Two of these side plates, 60 a year, join the back plate of a vertical slide to a front plate that carries a core winder's presser. From the back plate's face and lower edge, the front plate's rear face is 114 mm out and spans heights 40 to 140 mm; it is 95 mm wide, the back plate is 150 mm high, and M3 screws in 6.5 mm counterbores, 12.5 mm to either side of each side plate's middle plane, must stay reachable. The presser pushes up with 754 N at 157 mm out, a moving plate rises to height 7 mm from 92 mm outward, and hoses are tied to one side plate's outer face at 94 mm out and 105 mm up, by a mount whose M6 screw lies 16 mm nearer the back plate.

Stiffness matters more than strength here. Each cheek takes half of 754 N x 157 mm, or 59 N m. With 132 mm of depth at the root and 7.94 mm of thickness, the stress is under 3 N/mm².

So it is laser-cut from S235 plate and welded to both neighbours. The thickness leaves 5.3 mm between the cheek's face and each counterbore, enough for a small weld and a key.

The root runs from height 8 to 140 mm. The sole then slopes up to 40 mm, the front plate's lower edge, and stays level from 79 mm out. That keeps it 33 mm above the moving plate.

One M6 hole, tapped right through at 78 mm out and 105 mm up, takes the hose mount. Both cheeks get it, so they are one part and can't be mixed up.

The model, in CadQuery:

```python
"""Head cheek.

The back plate's face lies at x = 30.94 and its lower edge at z = 200; x points out and z up.
"""

import cadquery as cq

PL8 = 7.94
MOUNT_SCREW_D = 6
MOUNT_SCREW_X = 16  # from the mount's spot to its screw
MINI_X = 7
SADDLE_X = (MINI_X + 16, MINI_X + 16 + PL8)
SADDLE_Z = (200, 350)
HEAD_FRONT_X = 145
QUILL_Z = (240, 340)
PRESSER = (125, 305)  # x, z of the presser's loom mount

root = SADDLE_X[1]
result = (
    cq.Workplane("XZ")
    .polyline([
        (root, SADDLE_Z[0] + 8),
        (110, QUILL_Z[0]),
        (HEAD_FRONT_X, QUILL_Z[0]),
        (HEAD_FRONT_X, QUILL_Z[1]),
        (root, QUILL_Z[1]),
    ])
    .close()
    .moveTo(PRESSER[0] - MOUNT_SCREW_X, PRESSER[1])
    .circle(MOUNT_SCREW_D / 2)
    .extrude(PL8 / 2, both=True)
)
```
